Positions are in mm behind the shoulder of the drive end.

- Drive end: 28 j6, from -60 to 0, with an 8 x 7 x 50 key and an M10 end thread 22 deep.
- Bearings 6206 (30 bore, 16 wide) at 16 to 32 and 240 to 256. The front one locates the shaft both ways.
- Seal lips run on 30 mm at 5 to 13 and 260 to 267.
- Rotor core: 38 mm bore, 92 to 202, no key, pushed on from the drive end. It needs a positive stop.
- Fan: hub from 270 to 294 on a 25 mm seat, with an 8 x 7 x 20 key. It must not creep off.
- A cover's inner face lies at 311.
- Loads: 37 N m peak, 900 N sideways at -30, 2870 rpm, continuous.
- 20,000 a year.

Bending peaks at the front bearing, and the full torque passes there too. A circlip holds that bearing against a 36 mm shoulder, and its groove leaves 28.6 mm. Bending there is 900 x 46 / 2297 = 18 MPa and torsion 8 MPa, low for C45 even with the notch.

The shaft is turned from bar between centres, and its seats are then ground. Diameters step up from both ends to a 40 mm collar at 202, which stops the rotor core. The core's seat is 38.06 mm. That 0.06 mm of grip carries the torque without a key, and a taper ahead of it leads the core on.

Keyways are milled 4 mm deep and 7.97 mm wide, so they hold their 8 mm keys. The fan lands on the step from 30 to 25 mm, and a second circlip groove sits at 294. The shaft ends at 299, 12 mm short of the cover.

The part in build123d (millimetres):

```python
"""Shaft."""

from math import radians, tan
from build123d import *

CORE_L = 110
CORE_FRONT = 92
CORE_REAR = CORE_FRONT + CORE_L
END_R, END_L, END_THREAD, END_THREAD_L = 14, 60, 10, 22
BEARING_BORE_R = 15
JOURNAL_R = BEARING_BORE_R + 0.005  # 30 k6
BODY_R, SEAT_R, SEAT_GRIP, STOP_R, STOP_L = 18, 19, 0.03, 20, 5  # the rotor core lands on a collar
FAN_SEAT_R = 12.5
KEY_W, KEY_H, KEYWAY, DRIVE_KEY_L = 8, 7, 4, 50
FAN_KEY_L, KEYWAY_W = 20, KEY_W - 0.03  # P9 keyways grip their keys
BEARING_W = 16
FRONT_BEARING = 16
REAR_BEARING = 240
SHAFT_GROOVE_R, SHAFT_GROOVE_W, FAN_GROOVE_R, FAN_GROOVE_W = 14.3, 1.6, 11.95, 1.3
FRONT_SHOULDER = FRONT_BEARING + BEARING_W
FAN_Z = 270
FAN_HUB_L = 24
FAN_CLIP_Z, SHAFT_REAR = FAN_Z + FAN_HUB_L, FAN_Z + FAN_HUB_L + 5
BASE = (Align.CENTER, Align.CENTER, Align.MIN)


def outline(*corners):
    """A face through corners (u, v), or (u, v, radius) where they are rounded."""
    with BuildSketch() as shape:
        with BuildLine():
            Polyline(*[c[:2] for c in corners], close=True)
        make_face()
        for u, v, radius in (c for c in corners if len(c) == 3):
            fillet(shape.vertices().sort_by_distance((u, v, 0))[0], radius)
    return shape.sketch


def revolved(*corners):
    """A body of revolution about z through corners (r, z)."""
    with BuildPart() as body:
        with BuildSketch(Plane.XZ):
            add(outline(*corners))
        revolve(axis=Axis.Z)
    return body.part


def ring(inner, outer, height):
    with BuildPart() as body:
        Cylinder(outer, height, align=BASE)
        Hole(inner)
    return body.part


SHAFT_FRONT_HALF = [(END_R - 1, -END_L), (END_R, 1 - END_L), (END_R, 0), (JOURNAL_R - 0.3, 0), (JOURNAL_R, 1), (JOURNAL_R, FRONT_SHOULDER),
                    (BODY_R, FRONT_SHOULDER), (BODY_R, CORE_FRONT - 4), (SEAT_R + SEAT_GRIP, CORE_FRONT), (SEAT_R + SEAT_GRIP, CORE_REAR), (STOP_R, CORE_REAR)]
SHAFT_REAR_HALF = [(FAN_SEAT_R - 1, SHAFT_REAR), (FAN_SEAT_R, SHAFT_REAR - 1.5), (FAN_SEAT_R, FAN_Z), (JOURNAL_R - 0.3, FAN_Z), (JOURNAL_R, FAN_Z - 1),
                   (JOURNAL_R, REAR_BEARING), (BODY_R, REAR_BEARING), (BODY_R, CORE_REAR + STOP_L + 4), (STOP_R, CORE_REAR + STOP_L)]
KEYS = [(END_R, -END_L / 2, DRIVE_KEY_L), (FAN_SEAT_R, FAN_Z + FAN_HUB_L / 2, FAN_KEY_L)]
KEY_PLANES = [Plane((0, r - KEYWAY, z), x_dir=(0, 0, 1), z_dir=(0, 1, 0)) for r, z, _ in KEYS]
GROOVES = [(SHAFT_GROOVE_R, FRONT_BEARING - SHAFT_GROOVE_W, SHAFT_GROOVE_W), (FAN_GROOVE_R, FAN_CLIP_Z, FAN_GROOVE_W)]

with BuildPart() as shaft:
    add(revolved((0, -END_L), *SHAFT_FRONT_HALF, *SHAFT_REAR_HALF[::-1], (2.5, SHAFT_REAR), (0, SHAFT_REAR - 2.5 / tan(radians(30)))))
    with Locations(Location((0, 0, -END_L), (180, 0, 0))):
        CounterSinkHole(END_THREAD / 2, END_THREAD / 2 + 1, END_THREAD_L, 60)
    for floor, z, width in GROOVES:
        with Locations((0, 0, z)):
            add(ring(floor, BODY_R, width), mode=Mode.SUBTRACT)
    for plane, (*_, length) in zip(KEY_PLANES, KEYS):
        with BuildSketch(plane):
            SlotCenterToCenter(length - KEY_W, KEYWAY_W)
        extrude(amount=KEY_H, mode=Mode.SUBTRACT)

result = shaft.part
```
